- Covers one side of the round end of a robot's upper arm, at the elbow. A second one closes the other side; they meet on the arm's mid-plane.
- Datum: the elbow axis on the mid-plane.
- Frame plate: outer face 27 mm off the mid-plane, 50 mm in radius, with M3 threads 44.5 mm to each side of the axis. Toward the arm it narrows to 36.5 mm each side of the centre line.
- A belt pulley's flange turns inside, 51 mm in radius.
- A bearing seat, 72 mm across, stands 5.5 mm out of the plate.
- The elbow's yoke swings round the cover: its flat sides lie 31 mm off the mid-plane, its roof 57 mm from the axis.
- The arm's cover begins 56 mm behind the axis with a flat round end, 104 mm across. The opening in it for the frame is 75 mm wide, and 55 mm along the elbow axis.
- Touched by hands only; dry room. 60 a year.

Between the plate and the swinging yoke there are 4 mm. A 3 mm face on the plate leaves 1 mm of running gap. The rim has a radius of 55 mm and a 2.5 mm wall, so it clears the yoke's roof by 2 mm and the pulley's flange by 1.5 mm.

ABS, printed, suits a cover that carries nothing. The skirt reaches to 0.15 mm from the mid-plane, so two covers close the belt in with a fine seam.

Behind the axis the outline narrows from 55 to 40 mm each side, to meet the arm's cover, with 1 mm left inside to the plate. A 73 mm hole lets the bearing seat through.

The two M3 screws are countersunk, because a raised head would strike the yoke. The outer edge has a 1.5 mm chamfer.

CAD program (OpenSCAD, mm):

```openscad
// J4 tongue cover.

$fn = 180;
eps = 0.01;

WALL = 2.5;
SEAM = 0.15;  // each cover stands back from its seam by this much
CLEAR = 3.4;  // for an M3 screw
SINK = 6.72;  // for an M3 countersunk head
TONGUE_SIDE = 3;

gap = 24;
sheet = 3;
main_D = 52;  // 6808 bearing
seat_screw = 3;
tongue = 55;
neck = [-56, 40, 55];  // low end, half width there, half width at the axis
edge = 1.5;  // chamfer round the top

plate_face = gap + sheet;
top = plate_face + TONGUE_SIDE;
end = neck[0];

seat_pilot = main_D + 5;
seat_circle = seat_pilot / 2 + 1.3 * seat_screw;
seat_radius = ceil(seat_circle + seat_screw);
screw_radius = (seat_radius + tongue) / 2 - 1;

function half(x, inset) = neck[2] + (neck[1] - neck[2]) * x / neck[0] - inset;

module tongue_disc(inset = 0) {
    circle(tongue - inset);
}

// Runs from beyond the low end to well inside the disc.
module tongue_neck(inset = 0) {
    low = end - 10;
    high = -10;
    polygon([
        [low, -half(low, inset)],
        [high, -half(high, inset)],
        [high, half(high, inset)],
        [low, half(low, inset)]
    ]);
}

// Extrudes a convex outline with a chamfer round its top.
module chamfered(height, size) {
    hull() {
        linear_extrude(height - size) children();
        linear_extrude(height) offset(delta = -size) children();
    }
}

module countersunk_hole() {
    sink_depth = (SINK - CLEAR) / 2;
    translate([0, 0, -top]) cylinder(h = top + eps, d = CLEAR);
    translate([0, 0, -sink_depth])
        cylinder(h = sink_depth + eps, d1 = CLEAR, d2 = SINK + 2 * eps);
}

difference() {
    translate([0, 0, SEAM]) {
        chamfered(top - SEAM, edge) tongue_disc();
        chamfered(top - SEAM, edge) tongue_neck();
    }

    linear_extrude(plate_face) {
        tongue_disc(WALL);
        tongue_neck(WALL);
    }

    // open end of the neck
    translate([end + 2 * SEAM - 20, -tongue, -1])
        cube([20, 2 * tongue, top + 2]);

    translate([0, 0, -1])
        cylinder(h = top + 2, r = seat_radius + 0.5);

    for (side = [-1, 1])
        translate([0, side * screw_radius, top]) countersunk_hole();
}
```
